- Carries the circuit board in a toy puppy's head and guides the light of two lamps to the eyes.
- Datum: the head's underside on its seam; x left, y up, z forward.
- Face shell: four posts end at z = 6.2. Those at (±5.2, 33.4) take 2 mm screws; those at (±16.5, 16.5) only support.
- Board: 42 x 25 mm, centred at y = 26, front face at z = 2.5. Two 2 x 8 mm screws come from behind at (±12.5, 18), with their tips at z = 9.7.
- Lamps on the board: 3 mm LEDs with 3.8 mm collars at (±16.2, 30.4), tips at z = 7.7.
- Eye windows: 18.6 mm across, centred at (±16.4, 30.3, 17.9), facing 33° outward and 19° upward.
- Neck joint: a 13 mm ball at (0, 8, 0) must stay clear.
- Plugs are pushed into the board's back by hand, at (±18, 18) and higher up at y = 35.
- 200,000 a year.

The board and the lamps need fixed places relative to the eyes, so one part does both jobs. It is moulded in white ABS, which scatters the light.

A 1.2 mm plate lies on the four posts. Two screws hold it at the top. The lower posts stand close in front of the lower plugs, so the push goes into the face shell and hardly bends the plate. The upper plugs sit 17 mm above the board's two screws, and without backing a push there tips and bends the board until it meets the heads of the plate's screws, 0.8 mm in front of it. So the plate has two posts of its own, 2.5 mm thick, at (±9, 34), which reach back to z = 2.5 and support the board. They stand close beside the plate's screws, so this push too goes into the face shell. The plate's lower edge steps up to y = 19 in the middle, well above the ball.

Two bosses hold the board at z = 2.5 and run on past the plate, so each 8 mm screw has 7.2 mm of thread.

Round each lamp stands an oval well with 1 mm walls, about 13 x 15 mm outside. Its rim is cut at a slant of 27° to face the turned eye. A 4.2 mm hole lets the LED through. Everything draws forward or back, without slides.

CAD program (build123d, mm):

```python
"""Head frame. Two white lamp wells that spread the light behind the eyes, on a plate that carries the main board."""

import math
from build123d import *

DRAFT = 1
SCREW_LENGTH = 8
PILOT_D, PILOT_DRAFT, CLEAR_D, BOSS_D = 1.7, 0.6, 2.2, 4.2
FRAME_Z, FRAME_PLATE, FRAME_SCREWS = 5, 1.2, [(5.2, 33.4), (-5.2, 33.4)]
FRAME_EDGE = [(8, 19), (10, 14.8), (18, 14.8), (18, 26), (9, 36.5)]
LAMP_X, LAMP_Y, LAMP_RADII, LAMP_SLANT, LAMP_TOP, LAMP_SLOPE, LAMP_WALL = 16.2, 30.4, (6.2, 7.2), 30, 11, 27, 1
BOARD_Y, BOARD_Z, BOARD_SIZE = 26, 2.5, (42, 25, 0.8)
BOARD_SCREWS = [(12.5, 18), (-12.5, 18)]
BOARD_REST_D, BOARD_RESTS = 2.5, [(9, 34), (-9, 34)]  # two posts back the board where the upper plugs are pushed in
TAPER = math.tan(math.radians(DRAFT))


def rod(d, start, way, length):
    return Solid.make_cylinder(d / 2, length, Plane(start, z_dir=way))


def pin(x, y, d, z0, z1):
    return rod(d, (x, y, z0), (0, 0, z1 - z0), abs(z1 - z0))


def post(x, y, d, z0, z1, draft=DRAFT):
    return Solid.make_cone(d / 2 + math.tan(math.radians(draft)) * abs(z1 - z0), d / 2, abs(z1 - z0), Plane((x, y, z0), z_dir=(0, 0, z1 - z0)))


def pilot(x, y, mouth, end):
    """The hole in which a screw forms its thread."""
    depth = abs(end - mouth)
    return Solid.make_cone(PILOT_D / 2, PILOT_D / 2 - depth * math.tan(math.radians(PILOT_DRAFT)), depth, Plane((x, y, mouth), z_dir=(0, 0, end - mouth)))


def lamp_well(side, grow, z0, z1):
    rims = [Pos(side * LAMP_X, LAMP_Y, z) * Rot(0, 0, side * LAMP_SLANT) * Wire.make_ellipse(*(r + grow + TAPER * abs(z1 - z) for r in LAMP_RADII)) for z in (z0, z1)]
    return Solid.make_loft(rims, ruled=True)


floor = FRAME_Z + FRAME_PLATE
with BuildPart() as frame:
    for s in (1, -1):
        rim = Plane(Pos(s * LAMP_X, LAMP_Y, LAMP_TOP) * Rot(0, 0, s * LAMP_SLANT) * Rot(0, s * LAMP_SLOPE, 0))
        add(lamp_well(s, 0, FRAME_Z, 18).split(rim, Keep.BOTTOM))
    with BuildSketch(Plane.XY.offset(FRAME_Z)) as plate:
        Polygon(*FRAME_EDGE, *((-x, y) for x, y in FRAME_EDGE[::-1]), align=None)
        fillet(plate.vertices(), 1.5)
        with Locations((0, BOARD_Y - 1)):
            Circle(5, mode=Mode.SUBTRACT)
    extrude(amount=FRAME_PLATE)
    add([lamp_well(s, -LAMP_WALL, 19, floor) for s in (1, -1)], mode=Mode.SUBTRACT)
    screw_tip = BOARD_Z - BOARD_SIZE[2] + SCREW_LENGTH
    add([post(x, y, BOSS_D, FRAME_Z, end) for x, y in BOARD_SCREWS for end in (BOARD_Z, screw_tip + 1.7)])
    add([post(x, y, BOARD_REST_D, FRAME_Z, BOARD_Z) for x, y in BOARD_RESTS])
    holes = [pilot(x, y, BOARD_Z, screw_tip + 0.7) for x, y in BOARD_SCREWS] + [pin(x, y, CLEAR_D, 0, floor) for x, y in FRAME_SCREWS]
    add(holes + [pin(s * LAMP_X, LAMP_Y, 4.2, 0, floor) for s in (1, -1)], mode=Mode.SUBTRACT)

result = frame.part
```
